- Holds both eyeballs of a robot's face and the servo that turns them sideways, and nods with them by 18°.
- Datum: midway between the eyes' centres; y backward, z up.
- It nods on Ø3 pins along x, which end at x ±6.4. Fixed lugs start at x ±9.6.
- Eyeballs: Ø26 at x ±33, each turning on an upright 2 × 20 mm pin. They are open behind from z −2.7 to 2. Their tails lie above z = 2, as far back as y = 22.5, with screws at y = 20 whose tips end at z = 2.
- Servo: shaft on the z axis, ears resting at z −8.2, case 12 wide from y −6 to 17, ear holes at y −8.5 and 19.5. Its arm turns at z 2 to 4.
- A link with its inner face at x = 16.2 nods it, with up to 14 N at y = 30, z = 0.
- 40 a year.

The pins of the eyes must reach the balls' centres from behind, so two arms, 6 mm wide, run forward from a beam at y 22 to 26.4. They are 4.3 mm high and leave 0.2 mm above and below in the eyeballs' openings. Under the screw tips the top is lowered to z = 1.2, for 0.8 mm of room.

The servo hangs in a 4 mm shelf between two 3 mm cheeks, which also take the nodding pins. The cheeks end at x ±9.3, 0.3 mm inside the lugs. Behind the pivots they are cut down to let the servo's arm swing.

A boss at y = 30 takes the link's screw and ends 0.2 mm from the link. The link's 14 N acts 7.9 mm outside the cheek and 5.8 mm behind the beam's middle. Beside the cheek it bends the beam to 8 MPa and twists it to 5 MPa, together about 12 MPa. Sintered PA12 breaks at about 48 MPa, so that does it in one piece.

CAD program (build123d, mm):

```python
"""Eye cradle. Round the line through the eyes' centres. Its arms reach into the eyeballs from behind."""

import math
from build123d import *

BOND = 0.1
FAR = 400
ADD = Mode.ADD
CUT = Mode.SUBTRACT
BOTH = (1, -1)
VIEWS = {"X": Plane.YZ, "Y": Plane.XZ, "Z": Plane.XY}  # sketches in (y, z), (x, z) and (x, y)
AXES = {"X": Vector(1, 0, 0), "Y": Vector(0, 1, 0), "Z": Vector(0, 0, 1)}


def sin(angle):
    return math.sin(math.radians(angle))


def cos(angle):
    return math.cos(math.radians(angle))


def polar(radius, angle, centre=(0, 0)):
    return centre[0] + radius * cos(angle), centre[1] + radius * sin(angle)


def outline(points, r=0):
    """A polygon of (u, v) or (u, v, radius), with its corners rounded by r where they name no radius."""
    corners, runs = [Vector(p[0], p[1]) for p in points], []
    for k, p in enumerate(corners):
        radius = points[k][2] if len(points[k]) > 2 else r
        back, on = corners[k - 1] - p, corners[(k + 1) % len(corners)] - p
        a, b = back.normalized(), on.normalized()
        half = math.acos(max(-1, min(1, a.dot(b)))) / 2
        if not radius or half > 1.56:
            runs.append((p,))
            continue
        reach = min(radius / math.tan(half), 0.499 * back.length, 0.499 * on.length)
        radius = reach * math.tan(half)
        runs.append((p + a * reach, p + (a + b).normalized() * (radius / math.sin(half) - radius), p + b * reach))
    edges = []
    for run, following in zip(runs, runs[1:] + runs[:1]):
        if len(run) == 3:
            edges.append(Edge.make_three_point_arc(*run))
        edges.append(Edge.make_line(run[-1], following[0]))
    face = Face(Wire(edges))
    return face if face.normal_at().Z > 0 else -face


def rect(u0, u1, v0, v1, r=0):
    return outline([(u0, v0), (u1, v0), (u1, v1), (u0, v1)], r)


def disc(d, at=(0, 0)):
    return Face(Wire.make_circle(d / 2, Plane((*at, 0))))


def belt(*circles):
    """The outline of a belt round circles (u, v, radius), taken counter-clockwise; it runs on the inside of one with a negative radius."""
    ways = []
    for a, b in zip(circles, circles[1:] + circles[:1]):
        span = math.hypot(b[0] - a[0], b[1] - a[1])
        ways.append(math.degrees(math.atan2(b[1] - a[1], b[0] - a[0]) - math.acos((a[2] - b[2]) / span)))
    edges = []
    for k, (u, v, radius) in enumerate(circles):
        come, go, after = ways[k - 1], ways[k], circles[(k + 1) % len(circles)]
        sweep = (go - come) % 360 - (360 if radius < 0 else 0)
        edges.append(Edge.make_three_point_arc(*(polar(radius, come + sweep * t, (u, v)) for t in (0, 0.5, 1))))
        edges.append(Edge.make_line(polar(radius, go, (u, v)), polar(after[2], go, after)))
    return Face(Wire(edges))


def slot(a, b, d):
    return belt((*a, d / 2), (*b, d / 2))


def pad(axis, sketches, lo=-FAR, hi=FAR, mode=ADD):
    """Extrudes one sketch, or a list of them, in the part that is being built."""
    sketches = sketches if isinstance(sketches, list) else [sketches]
    extrude([(VIEWS[axis] * s).translate(AXES[axis] * lo) for s in sketches], hi - lo, dir=AXES[axis], mode=mode)


def pocket(axis, sketches, lo=-FAR, hi=FAR):
    pad(axis, sketches, lo, hi, CUT)


def holes(axis, d, points, lo=-FAR, hi=FAR):
    pocket(axis, [disc(d, p) for p in points], lo, hi)


EYE = (33, -61.5, 1546)
MICRO = (6, -6, 17, -16)
MICRO_EARS = [(0, -8.5), (0, 19.5)]
MICRO_HORN = (10.2, 12.2)
RACK_X = 28.6
LINK_X, LINK_PLAY = RACK_X + 2 - MICRO_HORN[1] - 0.2, 0.2  # the links' outer faces
EYE_SHELF, EYE_TAIL = -8.2, 30  # from the eyes' centres: the yaw servo's ears, and the pitch link's pin

with BuildPart() as cradle:
    pad("Z", rect(-9.3, 9.3, -12, 26, 2), EYE_SHELF - 4, EYE_SHELF)
    pad("X", [belt((0, 0, 3.5), (-4, EYE_SHELF - 2, 2), (24, EYE_SHELF - 2, 2), (25, -1, 1))], -9.3, 9.3)
    pad("Z", [rect(-EYE[0] - 3, EYE[0] + 3, 22, 26.4, 2), *(slot((s * EYE[0], 0), (s * EYE[0], 25), 6) for s in BOTH)], -2.5, 1.8)
    pad("X", slot((25, -0.5), (EYE_TAIL, 0), 4.4), 11, LINK_X - 2 - LINK_PLAY)
    pocket("Z", rect(-MICRO[0] - 0.3, MICRO[0] + 0.3, -14, 22.6), EYE_SHELF, 9)
    pocket("Z", [rect(-10, 10, 3.5, 23), *(rect(s * EYE[0] - 10, s * EYE[0] + 10, 14, 28) for s in BOTH)], 1.2, 9)
    pocket("Z", rect(-MICRO[0] - 0.2, MICRO[0] + 0.2, MICRO[1] - 0.2, MICRO[2] + 0.2))
    holes("Z", 1.7, MICRO_EARS)
    holes("Z", 2 + BOND, [(s * EYE[0], 0) for s in BOTH])
    holes("X", 3.3, [(0, 0)], -10, 10)
    holes("X", 1.7, [(EYE_TAIL, 0)])

result = cradle.part
```
